We need a cover for the open side of a robot's upper arm, 1,000 a year. Behind it lie wires and the elbow joint's circuit board, which must stay reachable for service.

The aluminium casting ends in a flat rim. Take the shoulder axis as datum, z along the arm and x across it. The rim's middle and half width are: z 0: x 0, 60.5 mm; z 80: 0, 51; z 190: −1, 47.5; z 290: 7, 47.5; z 363: 33, 48.5; z 400: 50, 51. Both ends are round. The rim can be thickened inward wherever you need to hold the cover.

Around the elbow axis (x 50, z 400), plugs stand 23 mm above the rim out to a radius of 30 mm. Their wires arch to 31 mm within a radius of 20 mm, and those from the shoulder come in just as high from x 25, z 350.

The casting carries all arm loads. The cover sees knocks, hands and dust, and warms from 20 to 45 °C.

The cover has to follow a curved outline, clear 31 mm of wiring and come off easily. It carries no arm load, so I mould it in PC-ABS with a 2.5 mm skin. One tool gives the double curvature at this volume.

The crown stands 36 mm above the rim, which leaves about 33.5 mm inside. The section is fuller than an ellipse, so height is kept over the plugs near the edge of the elbow end.

Eleven M3 screws hold the rim, 5.5 mm in from its edge. The side wall rises there, so each screw sits in a scallop open to the outside. The scallops have 1° of draft and leave 3 mm of plastic under the head.

The plastic grows more than the aluminium: from the middle to one end, 250 mm × 50 × 10⁻⁶ × 25 K = 0.3 mm. A normal 3.4 mm hole gives only 0.2 mm each way. I make the holes 3.8 mm, which gives 0.4.

The part in build123d (millimetres):

```python
"""Arm cover."""

import functools
import math
from types import SimpleNamespace as Sizes
from build123d import *

LINK = 400  # J2 to J3, and J3 to J5, along the link
CRANK = 50  # J3 lies so far behind the upper arm and above the forearm
HERE = Location()
TO_MINUS_Y = Rot(90, 0, 0)
SKIN = 2.5  # mouldings
ARM_SPINE = [(0, 0, 60.5), (40, 0, 56), (80, 0, 51), (130, -1, 48), (190, -1, 47.5), (240, 1, 47.5), (290, 7, 47.5), (325, 16, 47.5), (363, 33, 48.5), (LINK, CRANK, 51)]  # z, x, half width
ARM_RIM = -100  # y of the cover's seam
COVER_HEIGHT, COVER_FULL = 36, 2.6
COVER_SIDE_SCREWS = [(102, -1), (222, -1), (325, -1), (102, 1), (195, 1), (293, 1)]  # z on the spine, side
COVER_HUB_SCREWS = [(0, 0), (0, 180), (-1, -32), (-1, 60), (-1, 150)]  # end of the spine, angle
COVER_INSET, COVER_SEAT, COVER_HOLE = 5.5, 3, 3.8  # screws from the edge; plastic under their heads; their holes


def chamfered(points):
    """The corners of an outline; a negative third number breaks that corner."""
    out = []
    for k, p in enumerate(points):
        if len(p) == 3 and p[2] < 0:
            for q in (points[k - 1], points[(k + 1) % len(points)]):
                share = -p[2] / math.dist(p[:2], q[:2])
                out.append((p[0] + (q[0] - p[0]) * share, p[1] + (q[1] - p[1]) * share))
        else:
            out.append(p)
    return out


def outline(points, plane=Plane.XY):
    """A closed sketch through (u, v) corners; a positive third number rounds that corner."""
    points = chamfered([p for p, q in zip(points, [*points[1:], points[0]]) if math.dist(p[:2], q[:2]) > 0.001])
    with BuildSketch(plane) as sketch:
        with BuildLine():
            Polyline(*[p[:2] for p in points], close=True)
        make_face()
        for u, v, radius in (p for p in points if len(p) == 3):
            fillet(sketch.vertices().sort_by_distance((u, v, 0))[0], radius)
    return sketch.sketch


def meridian(at):
    return Plane(at * Plane.XZ.location)


def axis_of(at):
    return Axis(at.position, Plane(at).z_dir)


def spin(points, at=HERE, mode=Mode.ADD):
    """Revolves half a section, given as (r, z) corners, about the z of its place."""
    revolve(outline(points, meridian(at)), axis_of(at), mode=mode)


def eased(rows, count):
    """Rows at even steps, on curves that pass through the given ones and never overshoot them."""
    steps = [math.hypot(b[0] - a[0], max(abs(v - u) for u, v in zip(a[1:], b[1:]))) for a, b in zip(rows, rows[1:])]
    rates = [[(v - u) / h for u, v in zip(a, b)] for a, b, h in zip(rows, rows[1:], steps)]
    slopes = [rates[0], *([2 * p * q / (p + q) if p * q > 0 else 0 for p, q in zip(a, b)] for a, b in zip(rates, rates[1:])), rates[-1]]
    out = []
    for i in range(count):
        s, k = i * sum(steps) / (count - 1), 0
        while k < len(steps) - 1 and s > steps[k]:
            s, k = s - steps[k], k + 1
        t, h = s / steps[k], steps[k]
        out.append([(1 + 2 * t) * (1 - t) ** 2 * a + t * (1 - t) ** 2 * h * p + t * t * (3 - 2 * t) * b + t * t * (t - 1) * h * q for a, b, p, q in zip(rows[k], rows[k + 1], slopes[k], slopes[k + 1])])
    return out


def smooth(points, first, last):
    """A curve through evenly spaced points, with its directions at both ends."""
    ways = [first * (points[1] - points[0]).length, last * (points[-1] - points[-2]).length]
    return Edge.make_spline(points, ways, parameters=list(range(len(points))), scale=False)


def drilled(places, d, depth, **more):
    """Holes that go from each place down its -z. through: they break out at depth. bore: (d, depth) of a counterbore. sink: d of a countersink. above: how far metal stands over the place."""
    return Sizes(**{**dict(places=places, d=d, depth=depth, through=True, thread=0, pitch=0, reamed=False, bore=None, sink=0, above=0.0), **more})


def drill_depth(h):
    """How deep the drill of a blind hole goes at its full diameter."""
    return h.depth + (1.5 * h.pitch + 0.2 if h.thread else 0.8 if h.reamed else 0)


def drill_size(h):
    return round(h.d - h.pitch + 0.001, 2 if h.d < 3 else 1) if h.thread else round(h.d - 0.2, 1) if h.reamed else h.d


def drill(holes):
    """Cuts patterns of holes in the piece that is being built."""
    for h in holes:
        r, core, top = h.d / 2, drill_size(h) / 2, h.above + 0.2
        mouth = [(h.bore[0] / 2, top), (h.bore[0] / 2, -h.bore[1]), (r, -h.bore[1])] if h.bore else [(h.sink / 2 + top, top), (r, r - h.sink / 2)] if h.sink else [(r, top)]
        end = [(r, -h.depth - 0.3), (0, -h.depth - 0.3)] if h.through else [(r, -h.depth), *([(core, -h.depth), (core, -drill_depth(h))] if core < r else []), (0, -drill_depth(h) - 0.6 * core)]
        with BuildPart(mode=Mode.PRIVATE) as cutter:
            spin([(0, top), *mouth, *end])
        add([place * cutter.part for place in h.places], mode=Mode.SUBTRACT)


@functools.cache
def spine():
    """Along the upper arm: middle, half width, direction, and how fast it widens."""
    rows = [(Vector(x, 0, z), r) for z, x, r in eased(ARM_SPINE, 121)]
    near = [(rows[max(k - 1, 0)], rows[min(k + 1, len(rows) - 1)]) for k in range(len(rows))]
    return [(middle, r, (b[0] - a[0]).normalized(), (b[1] - a[1]) / (b[0] - a[0]).length) for (middle, r), (a, b) in zip(rows, near)]


def outward(way, grow, side):
    return Vector(way.Z, 0, -way.X) * side * math.sqrt(1 - grow ** 2) - way * grow


def arm_plan(y, share, less):
    """The upper arm's outline at y: its half widths less a wall, times a share."""
    rows = [(middle + Vector(0, y, 0), (r - less) * share, way, grow * share) for middle, r, way, grow in spine()[::8]]
    sides = {side: [middle + outward(way, grow, side) * r for middle, r, way, grow in rows] for side in (1, -1)}
    arcs = [Edge.make_three_point_arc(sides[side][k], rows[k][0] - rows[k][2] * rows[k][1] * side, sides[-side][k]) for k, side in ((0, 1), (-1, -1))]
    ends = [smooth([arc @ (k / 8) for k in range(9)], arc % 0, arc % 1) for arc in arcs]
    return Face(Wire([ends[0], smooth(sides[-1], arcs[0] % 1, arcs[1] % 0), ends[1], smooth(sides[1][::-1], arcs[1] % 1, arcs[0] % 0)]))


def arm_sections(depth, full, less, past):
    """Outlines from past the cover's seam to a crown that lies depth away from it."""
    sense, lean = math.copysign(1, depth), 0.04
    out = [arm_plan(ARM_RIM - sense * past, 1, less)]
    for turn in map(math.radians, (12, 24, 36, 48, 58, 68, 77, 84)):
        reach = (math.cos(turn) ** full + math.sin(turn) ** full) ** (-1 / full)
        rise = reach * math.sin(turn)
        out.append(arm_plan(ARM_RIM + (depth - sense * less) * rise, reach * math.cos(turn) * (1 - lean * rise), less))
    return out


def arm_place(z, side, inset):
    """A place on the cover's seam, so far in from the edge; its x looks outward, its z toward the cover."""
    middle, r, way, grow = min(spine(), key=lambda row: abs(row[0].Z - z))
    out = outward(way, grow, side)
    return Plane(middle + out * (r - inset) + Vector(0, ARM_RIM, 0), out, (0, -1, 0)).location


def cover_screws():
    hubs = [Pos(ARM_SPINE[end][1], ARM_RIM, ARM_SPINE[end][0]) * TO_MINUS_Y * Rot(0, 0, angle) * Pos(ARM_SPINE[end][2] - COVER_INSET, 0) for end, angle in COVER_HUB_SCREWS]
    return [*(arm_place(z, side, COVER_INSET) for z, side in COVER_SIDE_SCREWS), *hubs]


def scallop(r, low, high, reach=12):
    """A drafted slot that is open toward +x."""
    with BuildPart() as part:
        with BuildSketch(Plane.XY.offset(low)):
            SlotCenterPoint((reach / 2, 0), (0, 0), 2 * r)
        extrude(amount=high - low, taper=-1)
    return part.part


@functools.cache
def cover_outside():
    with BuildPart() as part:
        loft(arm_sections(-COVER_HEIGHT, COVER_FULL, 0, 0))
        add([p * scallop(3.2, COVER_SEAT, COVER_HEIGHT + 2) for p in cover_screws()], mode=Mode.SUBTRACT)
    return part.part


@functools.cache
def cover_room():
    with BuildPart() as part:
        loft(arm_sections(-COVER_HEIGHT, COVER_FULL, SKIN, 1))
        add([p * scallop(5, -2, COVER_HEIGHT + 2) for p in cover_screws()], mode=Mode.SUBTRACT)
    return part.part


def cover_holes():
    return [drilled([p * Pos(0, 0, COVER_SEAT) for p in cover_screws()], COVER_HOLE, COVER_SEAT)]


with BuildPart() as cover:
    add(cover_outside())
    add(cover_room(), mode=Mode.SUBTRACT)
    drill(cover_holes())

result = cover.part
```
